This spring turns the arm of a car's belt tensioner against the belt. It lies between two cups, the lower one fixed, whose bores narrow from 46 mm at their mouths to 45.1 mm; cast saddles 31.2 mm across carry the end coils from inside. From the engine's face, the coil may take the height from 5 to 53.5 mm. Each cup holds one end in a slot in its wall, at 8.5 and 49.5 mm, and the ends may reach out to 29 mm from the axis. Seen from the front, the slots are at 170° and −17° with the arm at rest, and the arm then swings 50° anticlockwise. Torque should be at least 10 N m at rest, 17 to 22 N m at mid-swing and no more than 30 N m at the end. It must last from −40 to 120 °C in road water; the yearly need is 200,000.

A right-handed coil winds tighter when its upper end turns anticlockwise, so it shrinks away from the cups as the load grows. I take 6 mm chrome-silicon wire of 1,800 MPa, coiled at 38 mm mean diameter with 6.4 turns between the tangs. The rate is 206,000 × 6⁴ / (64 × 38 × 6.4) = 17,200 N mm a radian, or 0.30 N m a degree.

It is made 40° more open than it sits. That gives about 12 N m at rest, 19.5 at mid-swing and 27 at the end. Plain bending stress peaks at 1,270 MPa, and at about 1,440 on the coil's inside. Wire of 5.5 mm would pass 1,800 there.

The outside is 44 mm at rest, and at full swing the bore just fits the saddles. A pitch of 6.4 mm leaves 0.4 mm between coils, and still nearly 0.3 mm when wound, so they don't rub. Each end bends outward on an 8 mm radius into a short tang. A coating protects the wire.

The part in CadQuery (millimetres):

```python
"""Torsion spring. Right-handed, drawn as it sits on the free stop; the swing winds it tighter."""

from math import asin, cos, degrees, radians
import cadquery as cq

WIRE, TANG_ANGLE, TANG_Z = 6, -17, 49.5
ANCHOR_ANGLE = -190
ANCHOR_Z = 8.5
COIL_R, FULL_TURNS, BEND_R, LEG = 19, 6, 8, 0.7  # 0.3 N m a degree
HOOK = degrees(asin(BEND_R / (COIL_R + BEND_R)))  # from the coil's end to its tang
LEG_R = (COIL_R + BEND_R) * cos(radians(HOOK))
WRAP = 360 * FULL_TURNS + TANG_ANGLE - ANCHOR_ANGLE - 2 * HOOK
PITCH = (TANG_Z - ANCHOR_Z) * 360 / WRAP

leg = cq.Workplane("YZ", origin=(LEG_R, 0, 0)).circle(WIRE / 2).extrude(LEG)
bend = (
    cq.Workplane("YZ", origin=(LEG_R, 0, 0))
    .circle(WIRE / 2)
    .revolve(90 - HOOK, (-BEND_R, 0, 0), (-BEND_R, 1, 0))
)
tang = leg.union(bend)

helix = cq.Wire.makeHelix(PITCH, TANG_Z - ANCHOR_Z, COIL_R)
coil = cq.Workplane("XZ").moveTo(COIL_R, 0).circle(WIRE / 2).sweep(helix, isFrenet=True)

at_anchor = (
    tang.rotate((0, 0, 0), (1, 0, 0), 180)
    .rotate((0, 0, 0), (0, 0, 1), ANCHOR_ANGLE)
    .translate((0, 0, ANCHOR_Z))
)
at_tang = tang.rotate((0, 0, 0), (0, 0, 1), TANG_ANGLE).translate((0, 0, TANG_Z))

spring = (
    coil.rotate((0, 0, 0), (0, 0, 1), ANCHOR_ANGLE + HOOK)
    .translate((0, 0, ANCHOR_Z))
    .union(at_anchor)
    .union(at_tang)
)

result = spring
```
